We need 4,000 a year of the metal end piece that closes either end of an arrester core. Heights run from its outer face.

Eight 9.9 mm glass-epoxy rods stand on a 76 mm circle, their ends 4 mm below the outer face. Each end is slit up to 61 mm deep. A 55 mm wedge spreads the halves along the circle on a 700 mm arc, by 2.2 mm each at the rod's end. The slit must end in a close bore. Each rod pulls 12.5 kN; a column pushes back on the inner face, inside a 64 mm circle.

An M20 × 2.5 screw enters centrally by 36 to 38 mm and needs 30 mm of thread; its first 2 mm may be unthreaded. An 8 mm pin in line with a rod, at 56 mm radius, reaches 4 mm in.

Silicone with a 110 mm trunk is moulded round it and must seal the rod ends. The mould shuts on a bare metal rim. The part carries 40 kA for 0.2 s, and no water may reach the core.

Height follows from the rod anchor: 4 mm of seal groove, 45 mm of flare and 27 mm of close bore make 76 mm. The flares open along the rod circle, where there is room, and end 14 mm long and 10 mm wide. Countersinks of 12 mm on the inner face catch all eight rods at once.

Aluminium 6061-T6 carries the current at low mass. The piece is turned from bar, then drilled and milled.

The central hole is tapped to 43 mm and drilled to 51 mm. It stays blind, with about 22 mm of solid metal behind its point. A 4 mm counterbore clears the screw's plain neck.

The 110 mm rim is 10 mm high for the mould. The pin's notch is 5 mm deep and leaves half of that unbroken. Behind it the body is 102 mm across, under 4 mm of silicone, with a 3 mm radius to ease the electric field. Four 8 mm holes lead silicone to a groove 16 mm wide over the rod ends.

The part in CadQuery (millimetres):

```python
"""End fitting."""

from math import radians, tan
import cadquery as cq

PIN_R = 56
NOTCH_D = 8.5
NOTCH_H = 5  # leaves half the rim unbroken for the mould to shut on
THREAD, PITCH, CLEAR_HOLE = 20, 2.5, 21
TAP_H, DRILL_H, DRILL_POINT = 43, 51, 140  # blind, so that no water reaches the core
MOUTH_H = 4  # a counterbore clears the screw's plain neck
TAP_DRILL = THREAD - PITCH
POINT_H = TAP_DRILL / 2 / tan(radians(DRILL_POINT / 2))
RODS = 8
ROD_R = 38
ROD_HOLE = 10
ROD_LEAD_D = 12  # countersinks catch the eight rod ends
BOW_R = 700  # rod halves, wedge and flare follow one arc, which adds 0.25 % of tensile strain
WEDGE_H = 55
FLARE_H = 45
FLOWS, FLOW_D = 4, 8
TRUNK_D, RIM_H = 110, 10
FITTING_D, FITTING_H = 102, 76
GROOVE_W, GROOVE_H = 16, 4  # silicone fills it and seals the rod ends
FIELD_R = 3  # eases the field at the buried edge


def bow(depth):
    """How far the wedge pushes each half of a rod aside, at a depth from the rod's end."""
    return (WEDGE_H - depth) ** 2 / (2 * BOW_R)


def fitting_body():
    return (
        cq.Workplane()
        .circle(FITTING_D / 2)
        .extrude(FITTING_H)
        .edges(">Z")
        .fillet(FIELD_R)
    )


# opens along the rod circle, to 4.5 degrees at the outer face
sections = [
    cq.Workplane(origin=(0, bow(depth) - bow(FLARE_H) - ROD_HOLE / 2, GROOVE_H + depth))
    .slot2D(2 * ROD_HOLE, ROD_HOLE, 90)
    .val()
    for depth in (0, FLARE_H / 2, FLARE_H)
]
flare = (
    cq.Workplane(obj=cq.Solid.makeLoft(sections))
    .intersect(
        cq.Workplane().box(4 * ROD_HOLE, 4 * ROD_HOLE, FITTING_H, centered=(True, False, False))
    )
    .mirror("XZ", union=True)
)
flares = (
    cq.Workplane()
    .polarArray(ROD_R, 0, 360, RODS)
    .eachpoint(lambda loc: flare.val().moved(loc))
)

body = fitting_body()
tapped_hole = (
    cq.Workplane("XZ")
    .polyline(
        [
            (0, 0),
            (CLEAR_HOLE / 2, 0),
            (CLEAR_HOLE / 2, MOUTH_H),
            (THREAD / 2, MOUTH_H),
            (THREAD / 2, TAP_H),
            (TAP_DRILL / 2, TAP_H),
            (TAP_DRILL / 2, DRILL_H),
            (0, DRILL_H + POINT_H),
        ]
    )
    .close()
    .revolve(360, (0, 0, 0), (0, 1, 0))
)
groove = (
    cq.Workplane()
    .circle(ROD_R + GROOVE_W / 2)
    .circle(ROD_R - GROOVE_W / 2)
    .extrude(GROOVE_H)
)
# takes the pin at the arrester's lower end, and a hook spanner at its upper end
notch = cq.Workplane(origin=(0, -PIN_R, 0)).circle(NOTCH_D / 2).extrude(NOTCH_H)

fitting = (
    cq.Workplane()
    .circle(TRUNK_D / 2)
    .extrude(RIM_H)
    .union(body)
    .cut(tapped_hole)
    .cut(groove)
    .cut(flares)
    .faces(">Z")
    .workplane()
    .polarArray(ROD_R, 0, 360, RODS)
    .cskHole(ROD_HOLE, ROD_LEAD_D, 90, FITTING_H - GROOVE_H - FLARE_H)
    .faces(">Z")
    .workplane()
    .polarArray(ROD_R, 180 / RODS, 360, FLOWS)
    .hole(FLOW_D)
    .cut(notch)
)

result = fitting
```
